Two door leaves slide in parallel, with 5.5 mm between their facing acrylic panes. When the door is shut, the top of the lower leaf overlaps the foot of the upper by 17.5 mm. If the upper leaf sticks, the lower must pull it down, so each leaf needs a projection at two places, 360 mm either side of the middle. The leaves may sit 1.7 mm out of line sideways. A hand pulls with up to 20 N, shared by two pairs. The projections must pass the opposite pane freely and not spoil the view. Each door takes four, making 600 a year.

Both leaves can use the same small block, bonded to the facing sides. The gap sets its thickness: at 4 mm, each block clears the opposite pane by 1.5 mm, and the two overlap by 2.5 mm.

The height follows from the overlap of the leaves. Two blocks of 8.5 mm take 17 mm of the 17.5 mm, so they meet only if the upper leaf lags by about 0.5 mm.

A length of 40 mm makes the sideways offset harmless and gives 340 mm² of bond. With 10 N a pair, the shear is 0.03 MPa. Clear acrylic bonds well to the panes and hardly shows. The blocks are laser-cut from 4 mm sheet, with 1 mm corner radii.

CAD program (build123d, mm):

```python
"""Door catch. Two at the top of the lower leaf meet two at the foot of the upper, so that the lower can't shut alone"""

from build123d import *

catch_size = (40, 4, 8.5)


def around(middle, size):
    return (middle - size / 2, middle + size / 2)


def outline(*corners):
    """A sketch through corners (a, b) or (a, b, radius)."""
    with BuildSketch() as sketch:
        with BuildLine():
            Polyline([c[:2] for c in corners], close=True)
        make_face()
        for a, b, r in (c for c in corners if len(c) > 2):
            fillet(sketch.vertices().sort_by_distance((a, b, 0))[0], r)
    return sketch.sketch


def rounded(a, b, r):
    return outline(*((p, q, r) for p, q in ((a[0], b[0]), (a[1], b[0]), (a[1], b[1]), (a[0], b[1]))))


def prism(sketch, axis, span, mode=Mode.ADD):
    """Extrudes a sketch in (y, z), (x, z) or (x, y) over a span of the third axis."""
    low, high = sorted(span)
    plane = {"x": Plane.YZ.offset(low), "y": Plane.XZ.offset(-high), "z": Plane.XY.offset(low)}[axis]
    add(extrude(plane * sketch, high - low, dir=plane.z_dir, mode=Mode.PRIVATE), mode=mode)


with BuildPart() as part:
    prism(rounded(around(0, catch_size[0]), (0, catch_size[2]), 1), "y", (0, catch_size[1]))

result = part.part
```
